Inside a pool vacuum that works leaning 30 degrees back, this part separates the propeller's suction side from its pressure side and turns the pumped water forward into a side branch. With z up the tool's axis from the mouth, the body's bore narrows from 80 x 76 mm at z 112 to 68 x 64 mm at z 203 and opens to the branch in front from z 120 upward, while the branch's floor dips to about z 100 in front of the bore's wall; the 35 mm propeller turns at z 191, and two 6.4 mm bosses for 3 mm screws end at z 196, 27 mm to either side of the axis. A strainer lid lies below, its rim at z 109.6 and its ribs up to 8 mm higher, and can be pushed up against this part with 150 N. The pressure difference is 5 kPa, no 6 mm rod may reach the propeller from below, and the branch side must drain when the tool is lifted out; 50,000 a year.

The water must not run in a circle, so the seal has to lie where the body's wall is whole. I put an O-ring groove at z 112.4, below the branch opening, and squeeze the 1.5 mm cord to 1.15 mm.

Above it the skirt lines the body with 0.25 mm of play, up to a sloping roof. The roof falls forward at 48 degrees, which leaves 18 degrees at the working lean. That is too flat for sand to slide by itself, so at work the stream has to wash it into the branch; it slides once the tool is held upright. A 3 mm weep hole near its foot drains the water down to the hole's lip at z 123.6. At 5 kPa it passes less than 1 l/min. Below the lip the branch's foot, which dips to z 100, holds about 6 ml, and some 4 ml of that lie below the top of the bore's wall at z 120, where no hole in this part can reach. So as drawn the branch side does not drain fully, and the body must change before this is made. I have asked its designer to raise the bore's front wall to z 124, just above the lip, and to give the branch a 2 mm thick floor that falls back at 15 degrees to the top of that wall, so that the water runs to the weep hole. The branch's outside has to rise with the floor, since a closed hollow under it could not be moulded. Less than 1 ml then stays, in the play round the skirt and at the roof's front edge. The raised wall will stand 3.5 mm above that edge, so sand that slides down the roof stops there until the stream lifts it out, and it may block the weep hole; the draining has still to be tried with sand. A drain hole to the outside would not do, since it would spill sand into the pool ahead of the filter sock.

The throat's radius is 18.75 mm at the guard and widens by 0.9 degrees, which gives the blades a 1.4 mm tip gap. Five bars at 6.5 mm pitch leave at most 5.4 mm between them.

Two deep wells take the screws from below. Their 1.2 mm walls carry 75 N each at about 3 MPa. It is one ABS moulding; two jaws form the groove.

The part in CadQuery (millimetres):

```python
"""Pump shroud. Parts suction from pressure. Its skirt lines the body and seals below the bay; its roof is a chute into the branch, with a weep hole at the foot."""

import math
import cadquery as cq

WALL = 2  # outer mouldings
THIN = 2  # inner mouldings
PLAY = 0.25  # a side, between mouldings that slide together
DRAFT = 0.6
CROWN = 6  # each side of a section turns by this angle before its corner begins
RIM = 75.5
NECK = 373.5
NECK_R = 28.5
BODY_ROWS = [(RIM, 38.5, 44, 42.5, 19, 42), (120, 36, 43.5, 42, 19, 41.5), (165, 33, 41, 39, 19, 38.5), (210, 30.2, 37.5, 35.5, 19, 35),
             (255, 29.7, 34, 32.5, 21, 32), (300, 29.2, 31, 30.5, 25, 30), (NECK, *[NECK_R] * 5)]
ARCH_Z = 203
BAY_FOOT = 120
SLEEVE_TOP = 108
STRAINER_T = 1.6
SLEEVE_GAP, SHROUD_WALL = 0.8, 1.2
SHROUD_FOOT, SHROUD_TOP, THROAT_R, THROAT_DRAFT = SLEEVE_TOP + STRAINER_T + SLEEVE_GAP, 196, 18.75, 0.9
CHUTE_Z, CHUTE_TILT, WEEP_X, WEEP_D = 158, 48, -29.5, 3  # steeper than the lean, so that it falls toward the branch at work too
GUARD_Z, GUARD_H, GUARD_BARS, GUARD_PITCH = 182, 5, 5, 6.5
RIM_GLAND = 1.15
RIM_GROOVE = 2
RIM_LAND = 1
STAY_Y, WELL_D = 27, 6.4
BIG_CLEAR = 3.3


def draft(height):
    return abs(height) * math.tan(math.radians(DRAFT))


def polar(r, angle):
    return r * math.cos(math.radians(angle)), r * math.sin(math.radians(angle))


def pin(d, root, tip):
    """A boss or cored hole along Z, d across at its root, narrowing to its tip by the draft."""
    return cq.Workplane(cq.Solid.makeCone(d / 2, d / 2 - draft(tip - root), tip - root, cq.Vector(0, 0, root), cq.Vector(0, 0, 1)))


def rod(d, low, high):
    return cq.Workplane("XY", origin=(0, 0, low)).circle(d / 2).extrude(high - low)


def rib(length, thickness, root, tip):
    """A drafted rib along Y that stands along Z."""
    slope = 2 * draft(tip - root)
    return (
        cq.Workplane("XY", origin=(0, 0, root))
        .rect(thickness, length)
        .workplane(offset=tip - root)
        .rect(thickness - slope, length - slope)
        .loft(ruled=True)
    )


def outline(z, front, back, half, r_front, r_back, inset=0):
    """A section of eight tangent arcs: four crowned sides and their corners."""
    front, back, half, r_front, r_back = (v - inset for v in (front, back, half, r_front, r_back))
    c, n = polar(1, CROWN)
    corners = (r_front + r_back) * (c - n)
    side = (front + back - corners - (2 * half - corners) * (1 - c) / n) / (2 * n - 2 * (1 - c) ** 2 / n)
    nose, tail = ((half - r * (c - n) - side * (1 - c)) / n for r in (r_front, r_back))
    turns = [quarter + way * CROWN for quarter in range(0, 361, 90) for way in (-1, 1)]
    start, arcs = cq.Vector(back - tail, 0, z) + cq.Vector(*polar(tail, -CROWN)), []
    for r, a, b in zip((tail, r_back, side, r_front, nose, r_front, side, r_back), turns, turns[1:]):
        centre = start - cq.Vector(*polar(r, a))
        middle, end = (centre + cq.Vector(*polar(r, angle)) for angle in ((a + b) / 2, b))
        arcs.append(cq.Edge.makeThreePointArc(start, middle, end))
        start = end
    return cq.Wire.assembleEdges(arcs)


def body_row(z):
    """The body's sizes at any height, on curves that pass through its rows and never overshoot them."""
    rates = [[(v - u) / (b[0] - a[0]) for u, v in zip(a[1:], b[1:])] for a, b in zip(BODY_ROWS, BODY_ROWS[1:])]
    slopes = [rates[0], *([2 * p * q / (p + q) if p * q > 0 else 0 for p, q in zip(a, b)] for a, b in zip(rates, rates[1:])), rates[-1]]
    k = min(max(sum(row[0] <= z for row in BODY_ROWS) - 1, 0), len(rates) - 1)
    h = BODY_ROWS[k + 1][0] - BODY_ROWS[k][0]
    t = (z - BODY_ROWS[k][0]) / h
    return [(1 + 2 * t) * (1 - t) ** 2 * a + t * (1 - t) ** 2 * h * p + t * t * (3 - 2 * t) * b + t * t * (t - 1) * h * q
            for a, b, p, q in zip(BODY_ROWS[k][1:], BODY_ROWS[k + 1][1:], slopes[k], slopes[k + 1])]


def section(z, inset=0, like=None):
    """The body's section at height z, or that of another height laid there."""
    return outline(z, *body_row(z if like is None else like), inset)


def rim_groove(z):
    """The groove at that height for an O-ring that bears on the body's wall."""
    outer = section(z - RIM_GROOVE / 2, 0, z)
    inner = section(z - RIM_GROOVE / 2, WALL + RIM_GLAND, z)
    return cq.Workplane(cq.Solid.extrudeLinear(outer, [inner], cq.Vector(0, 0, RIM_GROOVE)))


def steps(low, high, count):
    return [low + (high - low) * k / (count - 1) for k in range(count)]


LINER = WALL + PLAY  # inset of what slides into the body
STAYS = [(0, -STAY_Y), (0, STAY_Y)]
SHROUD_RING_Z = SHROUD_FOOT + RIM_LAND + RIM_GROOVE / 2
CHUTE = cq.Plane(
    origin=(0, 0, CHUTE_Z),
    xDir=(0, 1, 0),
    normal=(-math.sin(math.radians(CHUTE_TILT)), 0, math.cos(math.radians(CHUTE_TILT))),
)


def above_chute(offset=0):
    """All that lies above the chute's plane, or above one parallel to it."""
    return cq.Workplane(CHUTE).workplane(offset=offset).rect(400, 400).extrude(200)


def throat(r, narrow, wide):
    """A cone of the pump's throat, with that radius at its narrow end."""
    r_wide = r + abs(wide - narrow) * math.tan(math.radians(THROAT_DRAFT))
    return (
        cq.Workplane("XZ")
        .polyline([(0, narrow), (r, narrow), (r_wide, wide), (0, wide)])
        .close()
        .revolve(360, (0, 0, 0), (0, 1, 0))
    )


def shroud_room():
    """The suction side, up to the finger guard in the throat, and the wells of both screws."""
    heights = steps(SHROUD_FOOT, ARCH_Z, 7)
    walls = [SHROUD_WALL + more for more in (0.65, 0.6, 0.3, 0, 0, 0, 0)]  # thicker behind the groove
    room = (
        cq.Workplane(cq.Solid.makeLoft([section(z, LINER + wall) for z, wall in zip(heights, walls)]))
        .cut(above_chute(-SHROUD_WALL))
        .union(throat(THROAT_R, GUARD_Z, BAY_FOOT))
    )
    for x, y in STAYS:
        room = room.union(pin(WELL_D + 0.6, CHUTE_Z - 10, SHROUD_TOP - THIN).translate((x, y, 0)))
    room = room.union(rod(WEEP_D, BAY_FOOT - 2, BAY_FOOT + 7).translate((WEEP_X, 0, 0)))
    bar = rib(2 * THROAT_R + 2, SHROUD_WALL, GUARD_Z, GUARD_Z - GUARD_H)
    for k in range(GUARD_BARS):
        room = room.cut(bar.translate(((k - (GUARD_BARS - 1) / 2) * GUARD_PITCH, 0, 0)))
    return room


shroud = (
    cq.Workplane(cq.Solid.makeLoft([section(z, LINER) for z in steps(SHROUD_FOOT, ARCH_Z, 7)]))
    .cut(above_chute())
    .union(throat(THROAT_R + SHROUD_WALL, SHROUD_TOP, BAY_FOOT))
)
for x, y in STAYS:
    shroud = shroud.union(pin(WELL_D + 0.6 + 2 * SHROUD_WALL, CHUTE_Z - 10, SHROUD_TOP).translate((x, y, 0)))
for x, y in STAYS:
    shroud = shroud.union(rib(5, 2.6, CHUTE_Z - 5, SHROUD_TOP).translate((x, y * 0.8, 0)))
shroud = shroud.cut(shroud_room()).cut(throat(THROAT_R, GUARD_Z, SHROUD_TOP))
for x, y in STAYS:
    shroud = shroud.cut(rod(BIG_CLEAR, SHROUD_TOP - THIN, SHROUD_TOP).translate((x, y, 0)))
shroud = shroud.cut(rim_groove(SHROUD_RING_Z))

result = shroud
```
